This shaft carries the two-blade rotor of an unmanned helicopter and turns it at 857 rpm. Heights are from the gear case's underside.

- Torque 230 N m from the crown wheel to the hub; lift up to 2.8 kN.
- 0 to 15: ball bearing, bore 25, which takes the lift. Below it is room 44 mm wide.
- 15 to 27.5: seal sleeve, bore 25.
- 27.5 to 72: crown wheel, bore 25, with an 8 mm keyway.
- 219 to 231: ball bearing, bore 25, fitted from above.
- 325 to 360: travel of the middle of the swashplate's ball, which is 20 high, bore 25.
- 387: a sliding collar, bore 25, driven by a 5 mm key.
- 451: the hub's 12 mm tilting bolt. The hub leaves 25.2 mm round the shaft, but only a slot 16.4 mm wide at 497 to 502, whose ends stop the tilt.
- 476 to 496: two rubber sleeves in the hub, 15 mm apart, which press on a 16 mm shaft from both sides and damp the tilt.
- 506 to 525: stabiliser yoke, bore 16, with an M5 cross screw at 515.
- 60 a year.

Everything sits on one axis, so the shaft is turned from 42CrMo4 bar and ground on its seats. A 30 mm shoulder at 72 is the one fixed stop. A nut on an M20 x 1.5 thread at the lower end draws bearing, sleeve and wheel up against it, and carries the lift.

The torque enters through an 8 x 40 mm keyseat, 4 mm deep. The 21 mm core left there sees 16 x 230,000 / (π x 21³) = 126 MPa. At the tilting bolt the walls of the hole take up to 6 x 230,000 / (24.95² x 12) = 185 MPa of pressure, which this steel bears.

Above the upper bearing the shaft drops from 25.01 to 24.95 mm. The bearing then passes freely on its way down, and ball and collar can slide. From 465 up it is 16 mm thick, to stand between the rubber sleeves, pass the hub's slot and fit the yoke. Blackening, kept oiled, guards it against rust without building up on the fits; phosphate would add several thousandths of a millimetre a side.

The model, in build123d:

```python
"""Mast. z = 0 is the floor on which the helicopter stands; the gear case's underside, from which the brief measures, is z = 649."""

from functools import cache
from math import acos, atan2, cos, hypot, pi, sin
from build123d import *

def disc(d, u=0, v=0):
    return Face(Wire.make_circle(d / 2, Plane((u, v, 0))))


def lobes(*circles):
    """The outline that is stretched round two circles (u, v, radius)."""
    (u0, v0, a), (u1, v1, b) = circles
    heading, lean = atan2(v1 - v0, u1 - u0), acos((a - b) / hypot(u1 - u0, v1 - v0))
    near = [(u0 + a * cos(heading + t), v0 + a * sin(heading + t)) for t in (lean, pi, -lean)]
    far = [(u1 + b * cos(heading + t), v1 + b * sin(heading + t)) for t in (-lean, 0, lean)]
    return Face(Wire([Edge.make_three_point_arc(*near), Edge.make_line(near[2], far[0]), Edge.make_three_point_arc(*far), Edge.make_line(far[2], near[0])]))


X, Y, Z = Vector(1, 0, 0), Vector(0, 1, 0), Vector(0, 0, 1)
ACROSS = {"x": (X, lambda at: Plane.YZ.offset(at)), "y": (Y, lambda at: Plane.XZ.offset(-at)), "z": (Z, lambda at: Plane.XY.offset(at))}


def pad(axis, start, end, *outlines, mode=Mode.ADD):
    """Extrudes the outlines into the piece that is being built."""
    way, plane = ACROSS[axis]
    extrude([plane(min(start, end)) * outline for outline in outlines], amount=abs(end - start), dir=way, mode=mode)


def pocket(axis, start, end, *outlines):
    pad(axis, start, end, *outlines, mode=Mode.SUBTRACT)


def holes(axis, start, end, d, *points):
    pocket(axis, start, end, *[disc(d, *p) for p in points or [(0, 0)]])


def stepped(start, outside, inside=(), edge=0.5):
    """The half section (r, z) of a turned piece; outside and inside: (diameter, z at which it ends). Outer corners are chamfered."""
    def chain(steps):
        heights = [start, *(z for _, z in steps)]
        return [(d / 2, z) for (d, _), *ends in zip(steps, heights, heights[1:]) for z in ends]
    points, out = [Vector(p) for p in chain(outside) + chain(inside or [(0, outside[-1][1])])[::-1]], []
    for a, p, b in zip(points[-1:] + points, points, points[1:] + points[:1]):
        convex = (p - a).cross(b - p).Z > 0 and p.X > 0 and min((p - a).length, (b - p).length) > 2 * edge + 0.2
        out += [p + (a - p).normalized() * edge, p + (b - p).normalized() * edge] if convex and edge else [p]
    return [(round(p.X, 3), round(p.Y, 3)) for p in out]


def turn(profile, mode=Mode.ADD):
    """Revolves a half section about z into the piece that is being built."""
    revolve(Plane.XZ * Face(Wire.make_polygon(profile)), Axis.Z, mode=mode)


TIGHT = 0.012


def key_outline(width, length, u=0, v=0):
    """A round-ended key that lies along v."""
    return lobes((u, v - (length - width) / 2, width / 2), (u, v + (length - width) / 2, width / 2))


TOWER_TOP = 880
MAST_D, TEETER_Z, POST_D, POST_TOP, POST_SCREW_Z = 25, 1100, 16, 1174, 1164
TEETER_BOLT = (12, 60)
CROWN_KEY, WASHOUT_KEY, CROWN_KEY_Z, WASHOUT_Z = (8, 7, 40), (5, 5, 20), 698, 1036
MAST = stepped(622, [(20, 646), (17.6, 649.5), (MAST_D + TIGHT, 721), (30, 727), (MAST_D + TIGHT, TOWER_TOP + 1), (MAST_D - 0.05, TEETER_Z + 14), (POST_D - 0.03, POST_TOP)])


@cache
def make_mast():
    with BuildPart() as mast:
        turn(MAST)
        pocket("x", MAST_D / 2 - 4, 20, key_outline(CROWN_KEY[0], CROWN_KEY[2], 0, CROWN_KEY_Z))
        pocket("x", MAST_D / 2 - 3, 20, key_outline(WASHOUT_KEY[0], WASHOUT_KEY[2], 0, WASHOUT_Z))
        holes("y", -20, 20, TEETER_BOLT[0], (0, TEETER_Z))
        holes("y", -20, 20, 5, (0, POST_SCREW_Z))
    return mast.part


result = make_mast()
```
